Each jaw of a sack gripper hangs from its shaft on two arms. Design the arm.

Datum is the shaft's axis with the jaw shut, x outward, y up. At the origin the arm takes a steel hub of 55 mm diameter, which clamps to the shaft. At the bottom it carries a bar that holds the forks: 30 wide and 22 high, its centre at (38, -169). The bar must be fixed from below and from outside, with M6, so that it cannot rock. The sack lies inward of x = 20 and below y = -75.

The forks reach in to x = -84. At worst each arm carries 310 N there. To open, the jaw turns 45 degrees outward. The arm then meets a rubber stop, 25 mm across, 36 mm outward of the shaft, whose face is 33 mm above it; allow 1 kN. There are four arms in a gripper: 240 a year.

The hub is to be welded in, so the arm is S235, laser-cut from 12 mm plate. That thickness also leaves room for M6 holes in the edge.

The eye has a 35 mm radius round the hub's 55.3 mm hole. From it a flat runs outward, tangent to the eye and 35 mm from the axis. With the jaw shut it slopes at 45 degrees; with the jaw open it lies level and presses 2 mm into the stop, in a band 12 mm wide right across its face.

Below, the inner edge goes straight down at x = 23, clear of the sack. The neck is narrowest above the bar, 31 mm. There 310 N x 122 mm bends a section of 12 x 31, which gives 20 MPa.

The bar sits under a square shoulder, with a tapped hole from below. A 13 mm toe comes down outside it, with a cross hole for the second screw. The two screws at right angles keep the bar from rocking.

CAD program (CadQuery, mm):

```python
"""Swing arm."""

from math import acos, atan2, cos, degrees, hypot, radians, sin
import cadquery as cq


def polar(radius, angle, about=(0, 0)):
    return about[0] + radius * cos(radians(angle)), about[1] + radius * sin(radians(angle))


METRIC = {3: (5.5, 3, 2.5, 0.5, 3.4), 4: (7, 4, 3, 0.7, 4.5), 5: (8.5, 5, 4, 0.8, 5.5), 6: (10, 6, 5, 1, 6.6), 8: (13, 8, 6, 1.25, 9),
          10: (16, 10, 8, 1.5, 11), 12: (18, 12, 10, 1.75, 13.5), 16: (24, 16, 14, 2, 17.5)}
JAW_OPEN = 45
SWING_T = 12
SWING_R = 35
HUB_D = 55
SWING_KNEE = (48, 25)
SWING_TOE = 13
TINE_OUT = 38
TINE_BAR, TINE_BAR_Z, BAR_BOLT = (524, 30, 22), -169, -7


def wrap(*discs):
    """An outline that runs anticlockwise round discs (x, y, radius); 0 is a corner, a negative radius a hollow."""
    runs = []
    for a, b in zip(discs, discs[1:] + discs[:1]):
        normal = degrees(atan2(b[1] - a[1], b[0] - a[0]) - acos((a[2] - b[2]) / hypot(b[0] - a[0], b[1] - a[1])))
        runs.append((polar(a[2], normal, a), polar(b[2], normal, b), normal))
    outline = cq.Workplane("XY").moveTo(*runs[-1][1])
    for disc, before, after in zip(discs, runs[-1:] + runs, runs):
        if disc[2]:
            sweep = (after[2] - before[2]) % 360 - 360 * (disc[2] < 0)
            outline = outline.threePointArc(polar(disc[2], before[2] + sweep / 2, disc), after[0])
        outline = outline.lineTo(*after[1])
    return outline.close()


def bored(place, diameter, depth):
    """A plain hole down the z of a workplane, to a depth."""
    return place.circle(diameter / 2).extrude(-depth)


def tapped(place, thread, depth):
    """A blind tapped hole down the z of a workplane, with the tap drill's run-out."""
    pitch = METRIC[thread][3]
    return bored(place, thread, depth).union(bored(place, round(thread - pitch + 0.01, 1), depth + 3 * pitch))


BAR_TOP, BAR_IN, BAR_OUT = TINE_BAR_Z + TINE_BAR[2] / 2, TINE_OUT - TINE_BAR[1] / 2, TINE_OUT + TINE_BAR[1] / 2

knee, toe, heel = polar(SWING_KNEE[0], -JAW_OPEN, polar(SWING_R - SWING_KNEE[1], 90 - JAW_OPEN)), BAR_OUT + SWING_TOE, BAR_TOP - TINE_BAR[2] + 2
arm = (
    wrap((0, 0, SWING_R), (BAR_IN - 12, -52, -12), (BAR_IN, BAR_TOP, 0), (BAR_OUT, BAR_TOP, 0), (BAR_OUT, heel, 0), (toe - 3, heel + 3, 3), (toe - 7, -134, 7), (BAR_OUT + 6, -119, -5),
         (*knee, SWING_KNEE[1]))
    .moveTo(0, 0)
    .circle(HUB_D / 2 + 0.15)
    .extrude(SWING_T)
    .cut(tapped(cq.Workplane("XZ", origin=(TINE_OUT + BAR_BOLT, BAR_TOP, SWING_T / 2)), 6, 16))
    .cut(bored(cq.Workplane("YZ", origin=(toe, TINE_BAR_Z, SWING_T / 2)), METRIC[6][4], SWING_TOE))
)

result = arm
```
